- Job: close the underside of a drive's electronics cover, keep fingers off parts at up to 820 V, and carry two circuit boards, about 0.2 kg together.
- Datum: the cover's joint plane, its centre line (x) and its front edge (y), in mm.
- Cover: six M3 holes, flush with the joint, at x ±52, y 35, 109, 169. Keep clear of bolts at x ±58, y 10 and 188, and pins at x ±56, y 153, and of the box's bosses round them, which rise to the joint and run out to its walls: 4.3 in radius at the bolts, 3.7 at the pins.
- Boards: undersides 13 above the joint; screws at x ±41, y 41, 91, 109, 174.
- Through it pass a connector, 76 × 22 at y 139, a memory key, 18 × 9 at x 22, y 67, and a finger to switches at x -24, y 75.
- Below the joint it enters a box opening 117 wide, from y 5 to 192.5, free for 8, down to the plugs of the cable entries.
- Flame class V-0. 20,000 a year.

An insulating part with posts and windows, at 20,000 a year, is one injection moulding. PC-ABS is offered in flame class V-0 and is tough enough for plugging and unplugging.

The plate is 2 mm thick and lies just below the joint plane, where the six screws pull it against the cover. A plate this long would bend when the connector is pushed home, so a lip 4 mm deep runs round its edge. The lip thins from 2.3 to 1.3 mm, which gives the draft to leave the mould.

Eight posts, 6 mm across at the top and 13 mm tall, carry the boards. Their 2.45 mm holes take self-tapping screws, so no inserts are needed. They are 11 mm deep and end above the plate, which stays closed under them.

The outline is notched at the corners for the bolts and at the sides for the pins. The connector's window leaves 0.5 mm all round; two smaller windows serve switches and memory key.

The part in CadQuery (millimetres):

```python
"""Guard. Shuts the electronics cover from below and carries two boards; its lip stiffens it.

Here the joint plane lies at z = 289, and the cover's front edge at y = 13.
"""

from math import radians, tan
import cadquery as cq


def both_sides(places):
    return [(side * x, v) for x, v in places for side in (-1, 1)]


Z_BOX = 289
BOLT_BOSS_R = 4.2
Y_LID_BOLTS, LID_BOLT_X = (23, 201), 58
GUIDES = both_sides([(56, 166)])
GUARD_POSTS = both_sides([(52, y) for y in (48, 122, 182)])
GUARD_WALL, GUARD_HALF, Y_GUARD, GUARD_LIP, Z_LOW_BOARDS = 2, 57.7, (20.6, 204.9), 4, 302
CONTROL_POSTS = both_sides([(41, 54), (41, 104)])
FILTER_POSTS = both_sides([(41, 122), (41, 187)])
Y_CONNECTOR = 152
CONNECTOR = (76, 22)
SWITCH_AT = (-24, 88)
MEMORY_AT = (22, 80)


def level(z):
    return cq.Workplane("XY", origin=(0, 0, z))


def pin(d, length, draft=2):
    """A cone from z = 0 down, d across at its root: a core pin, or a boss seen from its foot."""
    return cq.Solid.makeCone(d / 2, d / 2 - length * tan(radians(draft)), length, dir=cq.Vector(0, 0, -1))


def post(d, length, draft=2):
    """A boss whose top, d across, lies at z = 0."""
    return pin(d, length, -draft)


def at_each(places, z, feature):
    return level(z).pushPoints(places).eachpoint(lambda place: feature.moved(place), True)


def guard_outline(z, inset=0):
    """Notched at the corners for the long bolts, and at the sides for the guide pins."""
    notch = BOLT_BOSS_R + 3.3 + inset
    x, half, front, rear = LID_BOLT_X - notch, GUARD_HALF - inset, Y_LID_BOLTS[0] + notch, Y_LID_BOLTS[1] - notch
    near, far = GUIDES[0][1] - notch, GUIDES[0][1] + notch
    side = [(x, Y_GUARD[0] + inset), (x, front), (half, front), (half, near), (x, near), (x, far), (half, far), (half, rear), (x, rear), (x, Y_GUARD[1] - inset)]
    points = side + [(-px, py) for px, py in side[::-1]]
    outline = cq.Wire.makePolygon([cq.Vector(px, py, z) for px, py in points], close=True)
    return outline.fillet2D(3, outline.Vertices())


def window(at, width, height, corner):
    return (
        level(under)
        .center(*at)
        .box(width, height, GUARD_WALL, centered=(True, True, False))
        .edges("|Z")
        .fillet(corner)
    )


under = Z_BOX - GUARD_WALL
board_posts = CONTROL_POSTS + FILTER_POSTS

guard = level(under).add(guard_outline(under)).toPending().extrude(GUARD_WALL)

lip, hollow = [
    cq.Solid.makeLoft([guard_outline(under, root), guard_outline(under - GUARD_LIP, tip)], True)
    for root, tip in ((0, 0.8), (2.3, 2.1))
]
guard = guard.union(cq.Workplane(obj=lip)).cut(cq.Workplane(obj=hollow))

guard = guard.union(at_each(board_posts, Z_LOW_BOARDS, post(6, Z_LOW_BOARDS - Z_BOX + 0.5, 1)))
guard = guard.faces("|Z").faces(">Z[1]").edges().fillet(0.6)
guard = (
    guard.edges("%CIRCLE")
    .filter(lambda e: e.IsClosed() and abs(e.Center().z - Z_BOX) < 0.01)
    .fillet(0.6)
)
guard = guard.cut(at_each(board_posts, Z_LOW_BOARDS, pin(2.45, 11, 0.6)))

guard = (
    guard.cut(window((0, Y_CONNECTOR), CONNECTOR[0] + 1, CONNECTOR[1] + 1, 1))
    .cut(window(SWITCH_AT, 16, 12, 2))
    .cut(window(MEMORY_AT, 20, 11, 2))
)
guard = guard.cut(level(under).pushPoints(GUARD_POSTS).circle(3.4 / 2).extrude(GUARD_WALL))

result = guard
```
